- Lid over the battery of a camera drone, flush with the roof. Fingers remove it at every battery change, without tools.
- Datum: centre of the opening, at the roof's outer face; depths count down.
- Opening: 127.1 x 47.7 mm.
- It rests on the rim of a battery tray, 2 deep, 124 x 46 inside.
- In the middle of each long tray wall is a window 15 wide, its top edge 13.5 deep. The wall's inner face there is 22.8 from the centre. Above it the rim has a notch about 21 wide and 1.9 deep.
- The pack's top lies 4 deep, with a pull loop 44 x 16 that reaches up to 2.7. Beside the windows the pack's sides are 20.6 from the centre.
- It must stay shut against 5 N of lift at the centre, or 3 N at either end.
- Outdoors, 0 to 40 °C. Yearly need: 2,000.

Because the lid must hold yet open by hand, it snaps in on two detents moulded with it in PC-ABS. Each is an arm 14 mm wide that reaches into a tray window and thins from 1.3 mm at its root to 1.1 at its tip. Its nose grips 0.6 mm behind the wall. The taper bends like an even arm 1.26 thick. Bending it that far over about 10.7 mm, on a rigid root, takes 3 x 2,300 x 2.33 x 0.6 / 10.7³ = 7.9 N. But the root turns with the plate, of which a strip about 40 mm wide bends between the arms. At 7.9 N that alone would move the nose 7.9 x 13.4² x 44 / (2 x 2,300 x 26.7) = 0.51 mm, so the 0.6 mm takes only 7.9 x 0.6 / 1.11 = 4.3 N. The nose is ramped at 35°, so the pair lets go at 2 x 4.3 x tan 35° = 6 N before friction, and at 7.4 N with a low friction of 0.1. Lifted at one end, the lever halves that to 3 N, or just under 4 N with friction.

A lift of 5 N at the centre also bows the plate, which draws the noses in by 13.4 x 5 x 44² / (16 x 2,300 x 26.7) = 0.13 mm and leaves 7.4 x 0.47 / 0.6 = 5.8 N. Both needs are met, but only with friction's help and with little to spare, so the first mouldings must be pulled at the centre and at an end. If they let go early, the slides can be recut for a ramp of 40°, which adds nearly a fifth.

The plate is 2 mm thick and has 0.35 mm of gap all round. Ribs 1.5 mm high stiffen it and pass beside the pull loop, 0.5 mm above the pack.

A finger scallop 16 mm wide and 1.9 deep lies over each detent, where the pull is needed. It would nearly cut through the plate, so a 1.1 mm pad beneath follows its outline and drops into the rim's notch. Slides in the mould form the detents' noses.

The part in CadQuery (millimetres):

```python
"""Hatch. Heights count up from z = 0, which lies 37 below the roof's outer face (TOP)."""

import math
import cadquery as cq

WALL = 2
DRAFT = 1.5
RIB_DRAFT = 0.6
RIB = 1  # at its tip
TOP = 37
CEILING = TOP - WALL
LEAD_IN, ROOT_R = 0.3, 0.6
HATCH_L = 126.4
HATCH_W = 47
HATCH_R = 0.6
SCALLOP_W, SCALLOP_IN, SCALLOP_DEEP = 16, 4.5, 1.9
SCALLOP_PAD_RIM, SCALLOP_PAD_T = 1.1, 1.1  # the wall follows each scallop
CATCH_W, CATCH_T, CATCH_Z, CATCH_NOSE, CATCH_GRIP, CATCH_RAMP = 14, 1.1, 23.5, 3.5, 0.6, 35  # the two hold 7 N, and 4 N at one end
LOOP = (44, 16, 1.3)
TRAY_L = 124
TRAY_W = 46
TRAY_DRAFT = 1
TRAY_HALF_AT_CATCH = TRAY_W / 2 - (CEILING - CATCH_Z) * math.tan(math.radians(TRAY_DRAFT))
CATCH_Y = TRAY_HALF_AT_CATCH - 0.2  # outer face of a catch's arm


def lean(height, angle=RIB_DRAFT):
    return abs(height) * math.tan(math.radians(angle))


def turned(*profile):
    """A solid of revolution about z from its (r, z) corners."""
    return cq.Workplane("XZ").polyline(profile).close().revolve(360, (0, 0, 0), (0, 1, 0))


def post(d, tip, root, angle=RIB_DRAFT):
    """A drafted boss or core pin: d across at the height tip, and thicker toward root."""
    return turned((0, tip), (d / 2, tip), (d / 2 + lean(root - tip, angle), root), (0, root))


def rib(length, tip, root, thick=RIB):
    """A drafted rib along y, that stands from the height root to tip."""
    grown = 2 * lean(root - tip)
    return (
        cq.Workplane(cq.Plane((0, 0, root), (1, 0, 0), (0, 0, tip - root)))
        .rect(thick + grown, length + grown)
        .extrude(abs(tip - root), taper=RIB_DRAFT)
    )


def make_hatch():
    nose, root, tip = TRAY_HALF_AT_CATCH + CATCH_GRIP, CEILING - SCALLOP_PAD_T, CATCH_Z - CATCH_NOSE
    slope = 1 / math.tan(math.radians(CATCH_RAMP))
    chord_r = (SCALLOP_W ** 2 / 4 + SCALLOP_IN ** 2) / (2 * SCALLOP_IN)
    scallop_at = (HATCH_W / 2 - SCALLOP_IN + chord_r, 0, 0)

    outline = cq.Sketch().rect(HATCH_L, HATCH_W).vertices().fillet(HATCH_R)
    hatch = (
        cq.Workplane("XY", origin=(0, 0, CEILING))
        .placeSketch(outline)
        .extrude(WALL, taper=DRAFT)
        .faces(">Z").edges().chamfer(LEAD_IN)
    )

    # Ribs that stiffen it
    end_rib = rib(TRAY_W - 8, CEILING - 1.5, CEILING + 0.5)
    long_rib = rib(TRAY_L - 8, CEILING - 1.5, CEILING + 0.5).rotate((0, 0, 0), (0, 0, 1), 90)
    for side in (1, -1):
        hatch = hatch.union(end_rib.translate((side * (TRAY_L / 2 - 0.9), 0, 0)))
        hatch = hatch.union(long_rib.translate((0, side * (LOOP[1] / 2 + 5), 0)))
    rib_roots = cq.selectors.BoxSelector(
        (-HATCH_L / 2 + 0.7, -HATCH_W / 2 + 1, CEILING - 0.01),
        (HATCH_L / 2 - 0.7, HATCH_W / 2 - 1, CEILING + 0.01),
    )
    hatch = hatch.edges(rib_roots).fillet(ROOT_R / 2)

    # Finger scallops, each on a pad, steep enough to grip
    pad = post(2 * (chord_r + SCALLOP_PAD_RIM - LEAD_IN), root, CEILING, 15).translate(scallop_at)
    scallop = turned(
        (0, TOP - SCALLOP_DEEP), (chord_r - 0.6, TOP - SCALLOP_DEEP), (chord_r - 0.35, TOP - SCALLOP_DEEP + 0.3),
        (chord_r - 0.25, TOP - 0.25), (chord_r, TOP), (chord_r, TOP + 1), (0, TOP + 1),
    ).translate(scallop_at)
    # Under each scallop a detent, ramped both ways
    detent = (
        cq.Workplane("XZ")
        .polyline([
            (CATCH_Y - CATCH_T - 0.6, root),
            (CATCH_Y - CATCH_T - 0.2, root - 0.6),
            (CATCH_Y - CATCH_T, tip),
            (CATCH_Y - 0.3, tip),
            (nose, CATCH_Z - CATCH_GRIP * slope - 0.4),
            (nose, CATCH_Z - CATCH_GRIP * slope),
            (CATCH_Y, CATCH_Z + (TRAY_HALF_AT_CATCH - CATCH_Y) * slope),
            (CATCH_Y, root - 0.4),
            (CATCH_Y + 0.4, root),
        ])
        .close()
        .extrude(CATCH_W / 2, both=True)
    )
    bounds = cq.Workplane("XY").box(HATCH_L, HATCH_W, 2 * TOP)
    for angle in (90, 270):
        turn = ((0, 0, 0), (0, 0, 1), angle)
        hatch = (
            hatch.union(pad.rotate(*turn).intersect(bounds))
            .cut(scallop.rotate(*turn))
            .union(detent.rotate(*turn))
        )
    return hatch


result = make_hatch()
```
